A plastic brake fluid tank plugs into a metal cylinder at two inlets. This part seals one of them. Heights are from the inlet boss's top face.

- The boss is 27 mm across. Its socket is 21 mm in diameter and 9 mm deep, with an 18 mm hole going on below.
- The tank's tube is 13 mm across at its root and 12.7 mm at its tip, which lies at −11 mm. It is pushed in from above after this part is in place.
- The tank's flat collar, 29 mm across, comes to rest at +2 mm.
- A separate pin keeps the tank from lifting.
- Holds 2 bar in bleeding, and vacuum in filling.
- DOT 4 fluid, −40 to 120 °C, with engine vibration.
- Two per unit: 600,000 a year.

The gap between tube and socket is 4 mm all round, and rubber squeezed in it seals both pressure and vacuum. EPDM stands the fluid; it is compression moulded and parted under the flange.

Free, the wall is 4.7 mm thick: 0.35 mm oversize at the bore and the same outside. That is about 14% squeeze near the socket's mouth and still about 13% at the lower end, where the tube tapers.

The sleeve stops 8 mm down in the 9 mm socket, because squeezed rubber needs somewhere to go. A 2 mm flange covers the boss and cushions the collar. A long bevel at the top of the bore leads the tube in, and a bevel at the outer foot leads the grommet into its socket.

The part in OpenSCAD (millimetres):

```openscad
// Grommet. Drawn free; its flange lies on the inlet boss at z = 0.

$fn = 96;

INLET_D = 27;
INLET_TOP = 33;
SOCKET_D = 21;
SOCKET_DEPTH = 9;
COLLAR_Z = 35;
NOZZLE_D = 13;
GROMMET_SQUEEZE = 0.35;
FLANGE_FILLET = 0.8;

inner = NOZZLE_D / 2 - GROMMET_SQUEEZE;
outer = SOCKET_D / 2 + GROMMET_SQUEEZE;
top = COLLAR_Z - INLET_TOP;
low = 1 - SOCKET_DEPTH;

// A half section through corners (r, z), revolved about z
module grommet() {
    rotate_extrude()
        polygon([
            [inner + 1, top], [inner, top - 2], [inner, low + 1], [inner + 0.5, low], [outer - 1, low], [outer, low + 1.5],
            [outer, -1], [SOCKET_D / 2, 0], [INLET_D / 2, 0],
            for (a = [0 : 360 / $fn : 90])
                [INLET_D / 2 - FLANGE_FILLET * (1 - cos(a)), top - FLANGE_FILLET * (1 - sin(a))],
        ]);
}

grommet();
```
